The head of a robot's console tower: it houses screen, stop buttons and a light. Console positions are from the panel's middle.

- Tower plan 500 × 220 mm, corners of radius 60. The lower edge starts 557 mm above the floor in front and climbs rearwards at 23 degrees; the top is parallel, 149 mm higher.
- A 3 mm panel, 400 × 144 mm, lies nearly flush in the top, 12 mm forward of its middle. Through it pass a screen body 202 × 122 in the middle, a keypad 54 × 48 at (160, 12), a card reader 34 × 48 at (−158, 27) and a button at (−158, −22) with a nut 27 mm across corners.
- Front: a lens 256 × 16 mm, 583 mm up.
- Each side: a 22 mm stop switch, 667 mm up, 90 mm behind the front.
- A frame inside backs the top and takes a 300 N shove. It is screwed to four 20 mm blocks, bonded under the panel's recess at (±115, ±60), and to two stays, bonded behind the front wall 620 mm up and 100 mm each side of the middle.
- 300 a year, little tooling money.

One closed, deep shape at 300 a year suits vacuum forming over a raised tool, in dark ABS with a 3 mm wall. The sides lean in 8 mm over their height, about 3 degrees, so the cap lifts off the tool. The top edge is rounded to 30 mm, which spares the sheet a sharp corner where it would thin.

A 2.5 mm recess takes the 3 mm panel, which stands 0.5 mm proud. The panel hides rough openings, so these can be generous: 3 mm larger than each unit, and 30 mm round for the button's nut. Six 4.5 mm holes under the panel hold the cap down while it is routed.

The openings in view are closer: 0.3 mm round the lens, and 22.5 mm for each stop switch.

The model, in CadQuery:

```python
"""Cap. z is the height above the floor; y runs rearwards from the robot's middle, so that the tower's front lies at y = -385."""

import math
import cadquery as cq

WALL = 3  # ABS covers
LEAD_IN = 0.5
CLEAR = {3: 3.4, 4: 4.5, 5: 5.5, 6: 6.6}  # ISO 273
WIDTH, LENGTH, CORNER = 500, 770, 60
SEAM = 0.8
TOWER_DEPTH = 220
TOWER_Y = (TOWER_DEPTH - LENGTH) / 2
Z_CAP = 556
Z_CONSOLE = 706
SLOPE = 23
CAP_LEAN, CAP_EDGE = 8, 30
CONSOLE_SHIFT = -12
PANEL, RECESS, RECESS_RAMP = (400, 144, 28), 2.5, 4
BAR_LENGTH, BAR_HEIGHT, Z_BAR = 256, 16, 583
BAR_PLAY = 0.6
SCREEN_BODY = (202, 122)
KEYPAD_AT = (160, 12)
KEYPAD_BODY = (54, 48)
READER_AT = (-158, 27)
READER_BODY = (34, 48)
BUTTON_AT, BUTTON_HOLE = (-158, -22), 19
STOP_Y, Z_STOP, STOP_HOLE = -295, 667, 22.5  # IEC 60947-5-1 panel hole
CAP_SCREWS = [(s * 115, v) for s in (-1, 1) for v in (-60, 60)]
CAP_HOLES = [(x, v) for x, _ in CAP_SCREWS[::2] for v in (-40, 0, 40)]  # they hold the cap on the router, and lie under the panel
RISE, RUN = math.tan(math.radians(SLOPE)), math.cos(math.radians(SLOPE))
CAP_HEIGHT = Z_CONSOLE - Z_CAP - SEAM


def rounded(width, length, radius, inset=0):
    return cq.Sketch().rect(width - 2 * inset, length - 2 * inset).vertices().fillet(radius - inset)


def shoulder(y):
    """The height of the line between the white tower and the cap."""
    return Z_CAP + (y + LENGTH / 2) * RISE


def slope(z):
    """The plane through the tower's middle that meets its front face at z."""
    return cq.Plane((0, TOWER_Y, z + TOWER_DEPTH / 2 * RISE), (1, 0, 0), (0, -RISE, 1))


CONSOLE = cq.Plane(slope(Z_CONSOLE).toWorldCoords((0, CONSOLE_SHIFT, 0)), (1, 0, 0), (0, -RISE, 1))  # the cap's top face
BAR_PLANE = cq.Plane(
    (0, -LENGTH / 2 + (Z_BAR - Z_CAP - SEAM) * CAP_LEAN / (CAP_HEIGHT + CAP_LEAN * RISE), Z_BAR),
    (1, 0, 0),
    (0, -CAP_HEIGHT - CAP_LEAN * RISE, CAP_LEAN),
)
STOP_PLANES = [
    cq.Plane(
        (s * (WIDTH / 2 - CAP_LEAN * (Z_STOP - shoulder(STOP_Y) - SEAM) / CAP_HEIGHT), STOP_Y, Z_STOP),
        (0, 1, RISE),
        (s * CAP_HEIGHT, -CAP_LEAN * RISE, CAP_LEAN),
    )
    for s in (-1, 1)
]


def cap_section(height, inset=0):
    """The cap's outline, that far above its rim."""
    inset += CAP_LEAN * height / CAP_HEIGHT
    return rounded(WIDTH - 2 * inset, (TOWER_DEPTH - 2 * inset) / RUN, (CORNER - inset) * (1 + 1 / RUN) / 2)


def cap_form(inset=0, foot=0):
    spread = inset * math.tan(math.atan2(RECESS, RECESS_RAMP) / 2)
    sections = [
        cap_section(h, inset).moved(slope(Z_CAP + SEAM + h).location)
        for h in (-foot, CAP_HEIGHT - inset / RUN)
    ]
    form = (
        cq.Workplane("XY")
        .placeSketch(*sections)
        .loft(ruled=True)
        .faces(cq.selectors.DirectionNthSelector(CONSOLE.zDir, -1))
        .edges()
        .fillet(CAP_EDGE - inset)
    )
    recess = (
        cq.Workplane(CONSOLE)
        .workplane(offset=-inset)
        .placeSketch(
            rounded(*PANEL, -LEAD_IN - spread - RECESS_RAMP),
            rounded(*PANEL, -LEAD_IN - spread).moved(cq.Location(cq.Vector(0, 0, -RECESS))),
        )
        .loft(ruled=True)
    )
    form = form.cut(recess)
    for k, radius in ((-1, 2 * WALL - inset), (-2, WALL + inset)):
        flat = form.faces(cq.selectors.DirectionNthSelector(CONSOLE.zDir, k)).val()
        edges = (flat.innerWires() or [flat.outerWire()])[0].Edges()
        form = form.newObject(edges).fillet(radius)
    return form


CONSOLE_WINDOWS = [((0, 0), SCREEN_BODY), (KEYPAD_AT, KEYPAD_BODY), (READER_AT, READER_BODY)]

floor = cq.Workplane(CONSOLE).workplane(offset=-RECESS)
cap = cap_form().cut(cap_form(WALL, 1))
for at, (width, height) in CONSOLE_WINDOWS:
    cap = cap.cut(
        floor.workplane(offset=1)
        .center(*at)
        .placeSketch(rounded(width + 3, height + 3, 5))
        .extrude(-(WALL + 2))
    )
cap = cap.cut(floor.workplane(offset=1).pushPoints([BUTTON_AT]).circle((BUTTON_HOLE + 11) / 2).extrude(-(WALL + 2)))
cap = cap.cut(floor.pushPoints(CAP_HOLES).circle(CLEAR[4] / 2).extrude(-(WALL + 1)))
cap = cap.cut(
    cq.Workplane(BAR_PLANE)
    .workplane(offset=1)
    .slot2D(BAR_LENGTH + BAR_PLAY, BAR_HEIGHT + BAR_PLAY)
    .extrude(-2 * WALL)
)
for plane in STOP_PLANES:
    cap = cap.cut(cq.Workplane(plane).workplane(offset=1).circle(STOP_HOLE / 2).extrude(-2 * WALL))

result = cap
```
